Air rises through two ring-shaped ducts inside a transformer's foil coil and cools it, mostly without a fan. This part keeps a duct open. It is laid on the foil as the coil is wound, and the next turns of foil go over it.

- Ducts: 8 mm wide radially and 720 mm high. The inner one begins at a radius of 144 mm, the outer one at 158 mm.
- Each duct has 14 of these parts, 22.5° apart. The sector over the coil's leads has none.
- The foil turns on the two sides of a duct are 14.4 V apart.
- The part must hold the foil's winding tension, and block as little of the duct as it can.
- The coil may run 100 K above the room.
- Three coils need 84 per transformer, or 25,200 a year.

At 25,200 a year, the part should need one cut and nothing else. A pultruded glass-fibre profile has its shape all along the bar, so each stick is simply sawn off at 720 mm, the height of the duct. Glass fibre also keeps apart the two foil turns, which a metal stick would short.

The section is 8 mm high, to set the duct, and 7 mm wide. Both bearing faces keep the full 7 mm, so that the foil isn't creased over a narrow edge. They are flat, since over 7 mm the foil at 144 mm radius curves by only 0.04 mm.

Between the faces the stick narrows to a 4 mm waist. That cuts its section from 56 to 44 mm², about 9% of the 465 mm² of inner duct that belongs to each stick, and leaves the rest to the air. The shape is symmetrical, so the winder can't lay it in upside down.

The model, in build123d:

```python
"""Duct stick."""

from functools import cache
from build123d import *

COIL_0, COIL_1 = 350, 1070
COIL_H = COIL_1 - COIL_0
INNER_PACK = (137, 144)
MIDDLE_PACK = (152, 158)
DUCT = MIDDLE_PACK[0] - INNER_PACK[1]
STICK_W = 7
STICK_WAIST = 4


@cache
def make_duct_stick():
    with BuildPart() as stick:
        with BuildSketch():
            Rectangle(DUCT, STICK_W)
            with GridLocations(0, STICK_W, 1, 2):
                Rectangle(DUCT / 2, STICK_W - STICK_WAIST, mode=Mode.SUBTRACT)
        extrude(amount=COIL_H)
    return stick.part


result = make_duct_stick()
```
